The two halves of a wire stripper's head are held together by a flat link that must let go at about 40 N, slide, and catch again on return. From the main pivot, the link hangs on a 4 mm boss at (7.3, 44.3) on the right half. On the left half, at (−3.1, 43.8), it catches on a pin whose nose is 1.3 mm across and 0.55 mm high with 60° flanks, on a 4 mm flat. A 3 mm ball presses it down there with 6 to 18 N. As the halves part, ball and pin run along an arc about the pivot to 116° from the x axis; the link must never leave them. Its channel is 5.9 mm wide on the right and 7.1 mm on the left, ends at 119°, and leaves 1.4 mm above the nose. The return force is weakest over the last 2.5 mm. 200,000 are needed a year.

Ball and pin rub on this piece at every stroke, so it is spring steel hardened to 52 HRC, tumbled smooth, and phosphated to hold grease.

It is 1.2 mm thick, so it passes over the nose with 0.2 mm to spare. Its shape is an arc of 43.9 mm radius, 5.1 mm wide, which keeps it under the ball as the halves part. The round end reaches 117.8°, past the 116° that ball and pin can get to and short of the channel's end.

A 1.6 mm hole drops over the 1.3 mm nose. Round it lies a dish, 4.9 mm across with a 10° slope: over the last 2.4 mm the ball runs downhill and helps the halves home. The dish is only 0.29 mm deep, so it can be coined. The eye has a 4.15 mm hole, loose enough on its boss for the tongue to rock up the nose.

CAD program (CadQuery, mm):

```python
"""Latch tongue."""

from math import atan2, cos, degrees, hypot, radians, sin
import cadquery as cq

LEFT = -1
PIVOT_PLAY = 0.15
TONGUE_PEG = (7.3, 44.3)
DETENT = (3.1, 43.8)
TONGUE_T = 1.2
TONGUE_W = 5.1
TONGUE_END = 114.5  # degrees to the centre of its round end, which stays between ball and pin even if a thick cable holds the jaws open
TONGUE_PEG_D, TONGUE_EYE_R = 4, 3.6  # it hangs on the right half's boss
DETENT_HOLE_D = 1.6
DISH_D, DISH_SLOPE = 4.9, 10  # coined round the hole
TONGUE_R = hypot(*DETENT)


def polar(radius, angle):
    return (radius * cos(radians(angle)), radius * sin(radians(angle)))


start = degrees(atan2(TONGUE_PEG[1], TONGUE_PEG[0]))
middle = (start + TONGUE_END) / 2
inner, outer = TONGUE_R - TONGUE_W / 2, TONGUE_R + TONGUE_W / 2
end = polar(TONGUE_R, TONGUE_END)
to_tip = polar(TONGUE_W / 2, TONGUE_END + 90)
tip = (end[0] + to_tip[0], end[1] + to_tip[1])

eye = cq.Workplane("XY").center(*TONGUE_PEG).circle(TONGUE_EYE_R).extrude(TONGUE_T)

result = (
    cq.Workplane("XY")
    .moveTo(*polar(inner, start))
    .threePointArc(polar(inner, middle), polar(inner, TONGUE_END))
    .threePointArc(tip, polar(outer, TONGUE_END))
    .threePointArc(polar(outer, middle), polar(outer, start))
    .close()
    .extrude(TONGUE_T)
    .union(eye)
    # the two corners between eye and tongue
    .edges("|Z")
    .edges(cq.selectors.BoxSelector((0, 0, -1), (TONGUE_PEG[0], 60, TONGUE_T + 1)))
    .fillet(1)
    .faces(">Z")
    .workplane(origin=(LEFT * DETENT[0], DETENT[1], TONGUE_T))
    .cskHole(DETENT_HOLE_D, DISH_D, 180 - 2 * DISH_SLOPE)
    .faces(">Z")
    .workplane(origin=(*TONGUE_PEG, TONGUE_T))
    .hole(TONGUE_PEG_D + PIVOT_PLAY)
)
```
